- Setting: a sheet-metal connector box is held to a robot's base by four long M8 screws that run from its rear panel right through it.
- Job: carry each screw's pull from panel to front frame, so that the box is not squashed.
- Faces: steel panel and steel frame, parallel, 141.2 mm apart, each with a 9 mm hole on the screw's axis. The part is joined to both for good.
- Pull: up to 5 kN a screw, limited by the rubber gasket under the frame.
- Room: the nearest box wall is 9.7 mm from the screw's axis.
- Dry inside, wires alongside.
- Quantity: 1,200 a year.

This is a strut with a hole for a screw, so a length of steel tube does it without machining. S235 welds to the steel panel and frame.

Tube of 12.7 × 1.588 mm has a bore of 9.5 mm. The M8 screw passes with about 0.8 mm to spare all round, and the bore is wider than the 9 mm holes, so the tube bears on solid sheet. Outside it leaves 3.4 mm to the nearest wall.

The section is π / 4 × (12.7² − 9.52²) = 55 mm², so 5 kN gives 90 MPa, well under the steel's yield. At 141 mm long it is too stocky to buckle at that load.

The length is sawn to the gap, 141.2 mm. The screws must be tightened for the gasket and not to the full torque of an M8, which would overload the tube.

The part in build123d (millimetres):

```python
"""Box spacer."""

from functools import cache
from build123d import *

GASKET_SEATED = 0.8
GAUGE_11 = 3.04
NECK_END = -300
UP = (Align.CENTER, Align.CENTER, Align.MIN)
BOX_LENGTH = 145
BOX_BACK, BOX_FRONT = NECK_END - BOX_LENGTH, NECK_END - GASKET_SEATED - GAUGE_11
BOX_SPACER = (12.7, 1.588)  # tube and wall


@cache
def make_box_spacer():
    d, wall = BOX_SPACER
    with BuildPart() as spacer:
        Cylinder(d / 2, BOX_FRONT - BOX_BACK, align=UP)
        Hole(d / 2 - wall)
    return spacer.part


result = make_box_spacer()
```
